The battery pack of a racing quadcopter is changed after every heat. This piece stays on the underside of the pack and grips the lid of the craft. The datum is the pack's centre, with the nose to -y.

- Pack: soft cells in a thin jacket, 30 mm wide, 58 mm long, 70 g.
- Lid: a hook-tape pad 21 mm wide and 1 mm thick, from y = -29 to 26.
- Two screw heads, 5.6 mm across and 2.4 mm high, stand on the lid at (±14, -24), under the pack. They must never press on the cells.
- A nose-first crash pulls the pack forward with 21 N. A strap round pack and lid helps, but don't count on it.
- Pupils fit and remove the pack by hand in seconds.
- Supply 100 a year.

The hook tape on the lid calls for loops on the pack, so I use padded loop tape with adhesive on its back. It is pressed on and peeled off by hand.

The thickness matters most. With a thin loop tape the cells would rest on the screw heads, which stand 1.4 mm above the hook pad. At 3 mm, the pack's underside is 4 mm above the lid and clears the heads by 1.6 mm. That is before the hooks sink into the loops and the padding gives. The crash load means 300 m/s² on a 70 g pack; if the rest of the craft, some 230 g, lands on its back as hard, it presses on the pad with 69 N, or 6.6 N per cm², and the strap adds its pull. Soft sponge would let the heads reach the cells. The hooks can sink in by nearly the whole 1 mm of their pad, which leaves 0.6 mm. So the padding must be firm closed-cell foam that gives less than 0.5 mm at 10 N per cm², and the gap must be checked with the strap drawn tight and 69 N pressing on the pack.

The pad is 21 mm wide, like the hook pad. Its edge at 10.5 mm passes inside the screw heads, which begin 11.2 mm from the centreline. At 50 mm long it ends 1 mm inside the hook pad at the rear and 4 mm at the front, so all of it grips. That is 10.5 cm², and 21 N along it is 2 N per cm², which hook and loop should hold several times over; a pull test must confirm it. The corners are rounded to 1 mm against peeling.

CAD program (OpenSCAD, mm):

```openscad
// Pack pad. x and y are measured from the pack's centre; z = 0 is the loop face, on the lid's hook pad, and the adhesive face is on top, under the pack.

$fn = 96;

PAD_W = 21;
PACK_PAD = [PAD_W, 50, 3];  // padded loop tape: it grips the lid's hook pad, and keeps the pack off the screw heads

// A flat pad with its corners rounded to 1 mm.
module pad(width, length, thickness) {
    linear_extrude(thickness)
        offset(r = 1)
            square([width - 2, length - 2], center = true);
}

pad(PACK_PAD[0], PACK_PAD[1], PACK_PAD[2]);
```
